- Closes the tail of a small air cylinder and lets in the air that pushes the piston out.
- Datum: barrel's end face x = 0, x away from the barrel (mm).
- Barrel skirt: 22.2 bore, from x = 0 to −7.6, 0.8 thick; its rim can be rolled inward after fitting.
- Seal: O-ring 19.5 × 1.5 against the skirt's bore.
- Bumper: rubber ring, 19 outside, 13 inside, 2 thick. It must stand 1 proud toward the piston, its face at x = −8.5.
- Air: G1/8 port on top, for a fitting that needs 7.4 of full thread, open to the piston's back.
- Pressure: 1.0 MPa, which pushes the cap off with up to 387 N.
- The port must be turned in line with another one before the barrel is closed.
- 6,000 a year.

The barrel's thin rim can be rolled into a groove, so the cap needs no screws or thread. Until then it turns freely, and the port can be lined up in a fixture.

Turning from 6061-T6 bar makes the spigot, its grooves and the air pocket in one chucking. The spigot is 22.15 mm, with a groove of 21 mm diameter, 2.15 mm wide, at the rim. The O-ring's groove leaves 1.2 mm for a 1.5 mm cord, a 20% squeeze. A recess 1 mm deep centres the bumper, which is glued in: both are 19 mm across, so the recess alone has no grip.

Behind a short 25.5 mm collar, the body is 31.5 mm round and 13.4 mm long. That length leaves over 1.5 mm of metal in front of and behind the port. Flats 28.5 mm apart are milled, and the port is sunk into the top one. It meets a 10 mm central pocket, which leads straight to the piston. The pocket stops 2 mm short of the tail face.

The model, in CadQuery:

```python
"""Rear cap. Here x = 0 is the port's axis; the barrel's end face, the brief's datum, lies at x = -8.1."""

import cadquery as cq

CAP_D, CAP_AF, CAP_EDGE = 31.5, 28.5, 0.4
REAR_CAP_L = 13.4
COLLAR_D, COLLAR_L = 25.5, 1.4
PORT_D = 9.728
PORT_DRILL = 8.8
PORT_DRILL_L = 12
PORT_THREAD_L, PORT_TAP_LEAD = 7.4, 2.3  # full thread as ISO 7-1 asks, and the tap's lead below it
ROLL_GROOVE_D, ROLL_GROOVE_W = 21, 2.15
SPIGOT_D, SPIGOT_L, SPIGOT_CHAMFER = 22.15, 7.5, 0.7
GASKET_AT, GASKET_GROOVE_D, GASKET_GROOVE_W = 3.6, 19.8, 2.15  # from the collar
BUMPER_D = 19
BUMPER_SEAT = 1
REAR_POCKET_D, REAR_WALL = 10, 2
LEAD_IN = 0.3
PORT_TAP_L = PORT_THREAD_L + PORT_TAP_LEAD


def half_section(points, plane="XY"):
    """Half the section of a turned piece, from (place along the axis, diameter)."""
    return cq.Workplane(plane).polyline([(x, d / 2) for x, d in points]).close()


def spigot(face, way):
    """From the floor of the bumper's seat out to the collar, for a cap whose collar ends at face and whose spigot points that way."""
    gasket_end, flank = GASKET_AT + GASKET_GROOVE_W, (SPIGOT_D - ROLL_GROOVE_D) / 2
    steps = [(SPIGOT_L - BUMPER_SEAT, 0), (SPIGOT_L - BUMPER_SEAT, BUMPER_D), (SPIGOT_L, BUMPER_D), (SPIGOT_L, SPIGOT_D - 2 * SPIGOT_CHAMFER),
             (SPIGOT_L - SPIGOT_CHAMFER, SPIGOT_D), (gasket_end, SPIGOT_D), (gasket_end, GASKET_GROOVE_D), (GASKET_AT, GASKET_GROOVE_D), (GASKET_AT, SPIGOT_D),
             (ROLL_GROOVE_W + flank, SPIGOT_D), (ROLL_GROOVE_W, ROLL_GROOVE_D), (0, ROLL_GROOVE_D),
             (0, COLLAR_D), (-COLLAR_L, COLLAR_D), (-COLLAR_L, CAP_D - 2 * CAP_EDGE), (-COLLAR_L - CAP_EDGE, CAP_D)]
    return [(face + way * x, d) for x, d in steps]


def port_section():
    """A G1/8 port in the top flat: lead-in, thread, and the drilled way down."""
    top = CAP_AF / 2
    steps = [(0, 0), (0, PORT_D + 2 * LEAD_IN), (LEAD_IN, PORT_D), (PORT_TAP_L, PORT_D), (PORT_TAP_L, PORT_DRILL), (PORT_DRILL_L, PORT_DRILL), (PORT_DRILL_L, 0)]
    return half_section([(top - depth, d) for depth, d in steps], "ZX")


half = REAR_CAP_L / 2
cap = half_section(
    [*spigot(-half - COLLAR_L, -1), (half - CAP_EDGE, CAP_D), (half, CAP_D - 2 * CAP_EDGE), (half, 0)]
).revolve(360, (0, 0, 0), (1, 0, 0))

# Air pocket from the port to the back of the piston
pocket = cq.Workplane("YZ").workplane(offset=half - REAR_WALL).circle(REAR_POCKET_D / 2).extrude(-CAP_D)
port = port_section().revolve(360, (0, 0, 0), (1, 0, 0))

result = (
    cap.cut(pocket)
    .intersect(cq.Workplane("XY").box(4 * CAP_D, CAP_AF, CAP_AF))
    .cut(port)
)
```
